- Return wire of a ring of 29 small lamps under an indoor drone; it also carries the lamps. 20,000 a year.
- Datum: the ring's upright axis, z from the floor.
- The lamps' lower leads, 0.5 square, meet the wire at a radius of 75.1 and z = 8.3, every 10.65 degrees. Each lead's end is bent to lie 2.35 along the wire. The 29 joints are made by hand on a jig.
- The ring is open at the nose.
- Supports, made to suit the wire, are about 53 mm apart at most, and the last lamp at each end hangs 18 mm beyond them. The wire is pressed into them and may be lifted out again.
- Each lamp weighs 0.28 g. A matching upper wire shares the bending, but do not count on it. Landings reach 50 g.
- Current 0.57 A; a drop of 0.1 V is acceptable.

Stiffness, soldering and conduction meet in hard-drawn brass, tinned. Copper conducts better, but soft copper would stay bent after a landing or after being pressed into its supports.

The wire is 0.6 mm thick. Lamps and both wires weigh about 0.025 g/mm, which at 50 g is 0.012 N/mm. Over 53 mm the moment is 0.012 x 53²/12 = 2.8 N mm. Each free end carries two lamps, 0.14 N each, 4 and 18 mm beyond its last support; with the wires' own weight that makes 3.5 N mm, so this wire alone would see about 165 MPa in bending, against a yield near 400.

Its resistance from end to end is about 0.09 ohm. Even with all 0.57 A through the full length, it drops only 0.05 V.

It is bent to one plain arc of 302 degrees. That spans the 28 lamp pitches and runs 2 degrees, or 2.6 mm, past the last lamp at each end, so the bent lead there lies fully on the wire.

CAD program (build123d, mm):

```python
"""Minus conductor. z = 0 is the middle of the wire, 8.3 above the floor; the arc starts at +x."""

import math
from build123d import *

LEDS, LED_PITCH, LED_TILT, LED_R, LED_Z = 29, 10.65, 10, 78.1, 9.6  # the lower conductor, drawn here, is pressed into its supports
LED_LEAD = 0.5
LED_LEAD_PITCH = 2.54
WIRE_D, WIRE_BACK = 0.6, 2.7  # the conductors are hard-drawn brass under their tin, and spring back where copper would stay bent
RING_SPAN = (LEDS - 1) * LED_PITCH + 4


def led_seat(along=0.0, up=0.0):
    """(radius, height) of a place in a lamp, from the back of its flange."""
    c, s = math.cos(math.radians(LED_TILT)), math.sin(math.radians(LED_TILT))
    return LED_R + along * c + up * s, LED_Z - along * s + up * c


def conductor_seat(side):
    return led_seat(-WIRE_BACK, side * (LED_LEAD_PITCH + LED_LEAD + WIRE_D - 0.04) / 2)


side = -1

with BuildPart() as wire:
    with BuildSketch(Plane.XZ):
        with Locations((conductor_seat(side)[0], 0)):
            Circle(WIRE_D / 2)
    revolve(axis=Axis.Z, revolution_arc=RING_SPAN)

result = wire.part
```
